At the root of a sliding fork tine, a small eye is wanted for a cord, tag or cable tie, pulled with no more than 20 N in any direction. The tine is a stainless tube, 40 mm high with 4 mm walls; measured forward from its rear end and from mid-height of its side, a welded block begins at 26.5 mm. As the tine slides out, the eye passes over a tray 46 mm below mid-height and beside a cable chain 9 mm out from the tine's side. With the tine drawn in, its drive belt runs onto a pulley beneath the eye, whose top is 64 mm below mid-height and which begins 11 mm out. The workshop is dust-free, and 20 vehicles are built a year.

A flat tab that hangs below the tine is enough. It is laser-cut from 2 mm stainless 304, needs no bend or paint, and is held by two M3 screws in the tine's 4 mm wall.

It is 18 mm wide and centred 14 mm from the tine's end, which leaves 3.5 mm to the welded block. Its rounded lower end is 40 mm below mid-height, 6 mm above the tray. With its screw heads it stands under 4 mm proud, so it passes the chain.

The 6 mm eye lies wholly below the tube, where a cord can be threaded from either side. Whatever is tied there must not hang: 6 mm below the tab it meets the tray, and from 24 mm below the tab the belt and its pulley can catch it. So it is tied close to the tab, with its ends cut short, before the tine moves. An outward pull of 20 N acts 37 mm below the screws: 740 N·mm, or about 100 N/mm² between the screw holes.

The part in CadQuery (millimetres):

```python
"""Tine tab. The origin is on the tine's side at mid-height, 14 mm forward of its rear end; y points up, z out of the side."""

import cadquery as cq

CLEAR = {3: 3.4, 4: 4.5, 5: 5.5, 6: 6.6, 8: 9, 10: 11, 12: 13.5}
SKIN = 2
TAB = (18, 52)
TAB_SCREWS = [(-4, 6), (4, 6)]

(wide, high), top = TAB, 12

result = (
    cq.Workplane("XY")
    .center(0, top - high / 2)
    .rect(wide, high)
    .extrude(SKIN)
    .edges("|Z and <Y")
    .fillet(7)
    .faces(">Z")
    .workplane(origin=(0, 0, 0))
    .pushPoints(TAB_SCREWS)
    .hole(CLEAR[3])
    .pushPoints([(0, top - high + wide / 2)])
    .hole(6)
)
```
